- A cross pin that takes the pull of a clamp screw's head and passes it to a strap loop, turning in the loop as the clamp closes.
- Datum: pin axis, at mid-length.
- Loop: 12.8 mm bore, 20 mm wide. After assembly its edges are pinched in to 5.0 mm from the axis at the edge faces, receding at 45° to the full bore. The pin must stay captive and still turn.
- Screw: M6, square through the axis at mid-length; head 10 mm diameter with a fillet beneath.
- Support: on the side away from the head, the loop bears from 3.4 mm off the middle out to its edges.
- Load: 5 kN, steady; 6.7 kN with a freshly coated screw.
- Up to 600 °C, with road salt.
- Quantity: 200,000 a year.

The pin is a short beam, pushed in the middle by the screw's head and held near both ends. I turn it from cold-drawn stainless 304 bar, 12.5 mm, which leaves 0.3 mm of play in the loop.

The head needs a flat seat. A spot face 3.3 mm from the axis is 10.6 mm wide, just enough for the 10 mm head; going deeper would only cost section. The cross hole is 6.4 mm, countersunk to 7 mm to clear the fillet.

At the hole, 5 kN gives 2500 × 3.2 / 39.6 = 202 MPa against a proof stress of 380 MPa cold. At 6.7 kN it is about 270 MPa, which may mark the skin when hot.

The length of 19.4 mm and the 1.3 mm end chamfers keep the pin clear of the pinched edges while they hold it in. A small parting pip, 0.1 mm high, may stay on one end.

The model, in FreeCAD:

```python
"""Plain trunnion."""

import FreeCAD as App
import Part
from FreeCAD import Vector

PIN_D = 12.5
PIN_L = 19.4  # short enough to bear on its loop and miss the pinches
PIN_CHAMFER = 1.3
PIP_D = 1.5  # on the parted end
PIP_H = 0.1
CLEARANCE_D = 6.4  # ISO 273 fine for M6
FILLET_ROOM_D = 7  # countersink for the fillet under the head
SEAT_D = 11  # spot face for an ISO 4762 M6 head
SEAT = 3.3  # its floor, from the pin's axis


def make_pin():
    """The pin before its cross hole and seat are cut, along z."""
    pin = Part.makeCylinder(PIN_D / 2, PIN_L, Vector(0, 0, -PIN_L / 2))
    rims = [e for e in pin.Edges if isinstance(e.Curve, Part.Circle)]
    pin = pin.makeChamfer(PIN_CHAMFER, rims)
    pip = Part.makeCylinder(PIP_D / 2, PIP_H, Vector(0, 0, -PIN_L / 2 - PIP_H))
    return pin.fuse(pip)


hole = Part.makeCylinder(
    CLEARANCE_D / 2, 2 * PIN_D, Vector(-PIN_D, 0, 0), Vector(1, 0, 0)
)
seat = Part.makeCylinder(SEAT_D / 2, PIN_D / 2, Vector(SEAT, 0, 0), Vector(1, 0, 0))
countersink = Part.makeCone(
    FILLET_ROOM_D / 2, 0, FILLET_ROOM_D / 2, Vector(SEAT, 0, 0), Vector(-1, 0, 0)
)

trunnion = make_pin().cut(hole).cut(seat).cut(countersink)

result = trunnion
Part.show(result)
```
